Three identical shelves carry a cart's electrics, so 120 a year. Each is loaded on the bench, carried to the cart and slid in endways.

Datum is the shelf's middle. Posts stand on both sides with inner faces at y ±110, and the bay is 292 mm long over its posts. The shelf rests on flat ledges, y 85 to 110 on each side. The ledges have M5 threads at y ±97.5, at x −95 and 75 in some places and at x 95 and −75 in others.

Any shelf must take any of these loads, all on M4 feet except the board:
- servo drive, 6.5 kg: x ±130, y ±70
- computer: x −135 and 11, y ±50, with the power supply: x 31 and 133, y ±50
- relay: x 70, y ±58, with a circuit board on M3 posts: x −110 and 10, y ±43

Nobody can hold a nut under a fitted shelf.

One blank with every hole pattern saves two drawings and lets any shelf go anywhere. It is 2 mm DC01, laser cut, with a lip bent up along each side, zinc plated.

Over the lips it is 216 mm wide, which leaves 2 mm to the posts on each side for sliding in. The lips rise 14 mm above the floor and stiffen the sheet while it is carried with 6.5 kg on it. Once it rests on the ledges the load is small: 32 N at 27.5 mm is 880 N mm over 292 × 2²/6 = 195 mm³, under 5 MPa.

All feet go into clinch nuts pressed in from below, in 5.4 mm holes for M4 and 4.2 mm for M3. The outermost sit at y ±70, and their bodies end at 74 mm, clear of the ledges at 85 mm.

The relay's and the board's holes are cut turned half round, at x −70 for the relay and x −10 and 110 for the board. Cut straight, the board's holes at x 10, y ±43 would be 7.1 mm from the computer's at x 11, y ±50. From the M4 nut's centre to the edge of the open M3 hole that leaves 5.0 mm, where such a nut needs about 7 mm, so the sheet could bulge into the hole and grip the nut badly. Turned, they are 22 mm apart. The shelf with this load is itself turned end for end before it slides in, which puts relay and board at the places asked for.

Eight 7 mm holes at y ±97.5 cover both thread patterns, whichever end of the shelf goes in first. Four take the M5 screws, and their 2 mm of play takes up the welded frame's errors.

The part in build123d (millimetres):

```python
"""Shelf."""

from math import copysign
from build123d import *

def grid(xs, ys):
    return [(x, y) for x in xs for y in ys]


def both(*spots):
    """The spots and their mirror images across the x axis."""
    return [(x, side * y) for x, y in spots for side in (1, -1)]


CLINCH = {3: (4.2, 6.3, 1.5), 4: (5.4, 7.9, 2)}  # self-clinching nuts: hole, body, height
TUBE = 40
RAIL_Y = 130
POST_X = (-64, 188, 440)
SHELF_T = 2
SHELF_LIP = 14
SHELF_PLAY = 2
SHELF_HOLE = 7
LEDGE = (25, 6)
LEDGE_SCREWS = (-95, 75)
DRIVE_FEET = grid((-130, 130), (-70, 70))
COMPUTER_FEET = grid((-135, 11), (-50, 50))
SUPPLY_FEET = grid((31, 133), (-50, 50))
RELAY_FEET = both((-70, 58))  # relay and board are turned half round, clear of the computer's holes; their shelf goes in end for end
INTERFACE_X = 50
INTERFACE_HOLES = grid((-60, 60), (-43, 43))
ADD = Mode.ADD
CUT = Mode.SUBTRACT


def outline(points, corner=0):
    """A face through (x, y) points; (x, y, r) is reached by an arc, clockwise if r is positive."""
    with BuildSketch() as sketch:
        with BuildLine():
            for a, b in zip(points, [*points[1:], points[0]]):
                RadiusArc(a[:2], b[:2], b[2]) if len(b) > 2 else Line(a[:2], b[:2])
        make_face()
        for point, radius in zip(points, corner if isinstance(corner, (list, tuple)) else [corner] * len(points)):
            if radius:
                fillet(sketch.vertices().sort_by_distance((*point[:2], 0))[0], radius)
    return sketch.sketch


def prism(sketch, z0, z1, on=Plane.XY, mode=ADD):
    extrude(on.offset(z0) * sketch, z1 - z0, on.z_dir, mode=mode)


def disc(d, z0, z1, spots=((0, 0),), on=Plane.XY, mode=ADD):
    low, high = sorted((z0, z1))
    add([Solid.make_cylinder(d / 2, high - low, Plane(on.from_local_coords((x, y, low)), on.x_dir, on.z_dir)) for x, y in spots], mode=mode)


def bent(path, thickness, radius, half):
    """Sheet that follows an (x, z) path, lies to its left, and is `half` wide to each side."""
    points = [Vector(*p) for p in path]
    ways = [(b - a).normalized() for a, b in zip(points, points[1:])]
    lefts = [Vector(-w.Y, w.X) for w in ways]
    mitres = [lefts[0], *((a + b) / (1 + a.dot(b)) for a, b in zip(lefts, lefts[1:])), lefts[-1]]
    turns = [0, *(copysign(1, a.cross(b).Z) for a, b in zip(ways, ways[1:])), 0]
    other = [p + m * thickness for p, m in zip(points, mitres)]
    corners = [t and radius + thickness * (t > 0) for t in turns] + [t and radius + thickness * (t < 0) for t in turns[::-1]]
    prism(outline([(p.X, p.Y) for p in points + other[::-1]], corners), -half, half, Plane.XZ)


SHELF_HALF, LEDGE_Y = ((POST_X[1] - POST_X[0] + TUBE) / 2, RAIL_Y - TUBE / 2 - SHELF_PLAY), RAIL_Y - TUBE / 2 - LEDGE[0] / 2
BOARD_FEET = [(x + INTERFACE_X, y) for x, y in INTERFACE_HOLES]

length, half = SHELF_HALF
with BuildPart() as strip:
    bent([(-half, SHELF_LIP), (-half, -SHELF_T), (half, -SHELF_T), (half, SHELF_LIP)], SHELF_T, SHELF_T, length)
with BuildPart() as part:
    add(strip.part, rotation=(0, 0, 90))
    disc(SHELF_HOLE, -SHELF_T, 0, both(*((way * x, LEDGE_Y) for way, x in grid((-1, 1), LEDGE_SCREWS))), mode=CUT)
    disc(CLINCH[4][0], -SHELF_T, 0, DRIVE_FEET + COMPUTER_FEET + SUPPLY_FEET + RELAY_FEET, mode=CUT)
    disc(CLINCH[3][0], -SHELF_T, 0, BOARD_FEET, mode=CUT)

result = part.part
```
